A support across the inside of a compass cover, between two dials. Heights are from the plane on which a clamping wedge slides; angles are from the wedge's direction.

- Cover: bore 67.2 mm, with M1.6 screws from outside at 180, +15 and -15 degrees, 2.9 mm up. Glass starts 5.4 mm up, on a foam washer 0.7 mm thick as fitted.
- Carries the lower end of a 0.58 mm axle, true to the bore. The axle reaches 1.1 mm down, or 1.4 mm with its end play.
- Wedge: 4.4 mm wide, 10 degrees, guided by an M2 screw 11.2 mm from the axis when closed. It must stop 3 mm farther out and 1 mm farther in. Its 4.8 mm knob neck leaves at 0 degrees.
- Below: a 3.4 mm card bearing cap, top 2.2 mm down. It must be stopped after 0.7 mm of lift, and then presses up with at most 10 N.
- 300 a year, no press tools.

The cap has to stop 1.5 mm below the wedge's plane, so 1.5 mm brass sheet does it directly. The blank is laser-cut, and three 5 mm tabs are bent up at 1.5 mm inside radius. They are bent slightly large, then milled to 33.58 mm radius in one set-up with the bearing hole, which keeps the axle true to the cover. Two tabs stand either side of the knob neck.

The 0.65 mm bearing hole goes right through, with a countersunk mouth. A 6 x 2.2 mm slot gives the 2 mm guide screw its 4 mm of travel. At its inner end the wedge can force the parts only 1 x tan 10° = 0.18 mm farther apart.

The single arm is the weakest place. With 10 N at the centre, half goes each way: 5 N x 27.75 mm on a 5 x 1.5 mm section gives 74 MPa, low for rolled brass. A web joins the other two arms round the slot.

The model, in CadQuery:

```python
"""Bridge. Three tabs are bent up, milled true to the bearing, and screwed into the cover.
z = 0 is its underside, 1.5 mm below the plane on which the wedge slides."""

from math import cos, radians, sin
import cadquery as cq

HEIGHT, SEAM = 20, 12
SKIRT_R = 33.6
WALL_SCREW_Z = 14.3
M2_CLEAR = 2.2
PLATE_T = 1.2
PAD_T = 0.5
GLASS_T = 1.5
WASHER_FITTED = 0.7
PLATE_Z = HEIGHT - PLATE_T
GLASS_Z = PLATE_Z - PAD_T - GLASS_T
SPIGOT_TOP = GLASS_Z - WASHER_FITTED
BEARING_D = 0.65
BEARING_MOUTH = 1.1
HUB_R = 3.5
KNOB_TRAVEL = 3
KNOB_RESERVE = 1  # it can go in so much further, where the hub has more end play
WEDGE_SCREW = 11.2
WEDGE_SHANK = 1.2
BRIDGE_T, BRIDGE_W, BRIDGE_BEND, BRIDGE_TABS, BRIDGE_WEB = 1.5, 5, 1.5, (180, 15, -15), 25
WEDGE_Z = SEAM - WEDGE_SHANK / 2
BRIDGE_Z = WEDGE_Z - BRIDGE_T
TAB_R, TAB_BENT = SKIRT_R - 0.02, SKIRT_R + 0.15  # as milled and as bent


def polar(r, angle):
    return r * cos(radians(angle)), r * sin(radians(angle))


outer = BRIDGE_BEND + BRIDGE_T
tab = (
    cq.Workplane("XZ")
    .moveTo(0, 0)
    .lineTo(TAB_BENT - outer, 0)
    .tangentArcPoint((TAB_BENT, outer), relative=False)
    .lineTo(TAB_BENT, SPIGOT_TOP - BRIDGE_Z)
    .lineTo(TAB_BENT - BRIDGE_T, SPIGOT_TOP - BRIDGE_Z)
    .lineTo(TAB_BENT - BRIDGE_T, outer)
    .tangentArcPoint((TAB_BENT - outer, BRIDGE_T), relative=False)
    .lineTo(0, BRIDGE_T)
    .close()
    .extrude(BRIDGE_W / 2, both=True)
    .cut(
        cq.Workplane("YZ", origin=(TAB_BENT, 0, WALL_SCREW_Z - BRIDGE_Z))
        .circle(1.6 / 2)
        .extrude(-2)
    )
)

bridge = cq.Workplane("XY").circle(HUB_R + 1).extrude(BRIDGE_T)
for angle in BRIDGE_TABS:
    bridge = bridge.union(tab.rotate((0, 0, 0), (0, 0, 1), angle))

web = (
    cq.Workplane("XY")
    .polyline([(0, 0), polar(BRIDGE_WEB, BRIDGE_TABS[2]), polar(BRIDGE_WEB, BRIDGE_TABS[1])])
    .close()
    .extrude(BRIDGE_T)
)
slot = (  # guides the wedge, and stops it at both ends
    cq.Workplane("XY")
    .center(WEDGE_SCREW + (KNOB_TRAVEL - KNOB_RESERVE) / 2, 0)
    .slot2D(KNOB_TRAVEL + KNOB_RESERVE + 2, M2_CLEAR)
    .extrude(BRIDGE_T)
)

result = (
    bridge.union(web)
    .cut(slot)
    .intersect(cq.Workplane("XY").circle(TAB_R).extrude(HEIGHT))
    .copyWorkplane(cq.Workplane("XY", origin=(0, 0, BRIDGE_T)))
    .pushPoints([(0, 0)])
    .cskHole(BEARING_D, BEARING_MOUTH, 90)
)
```
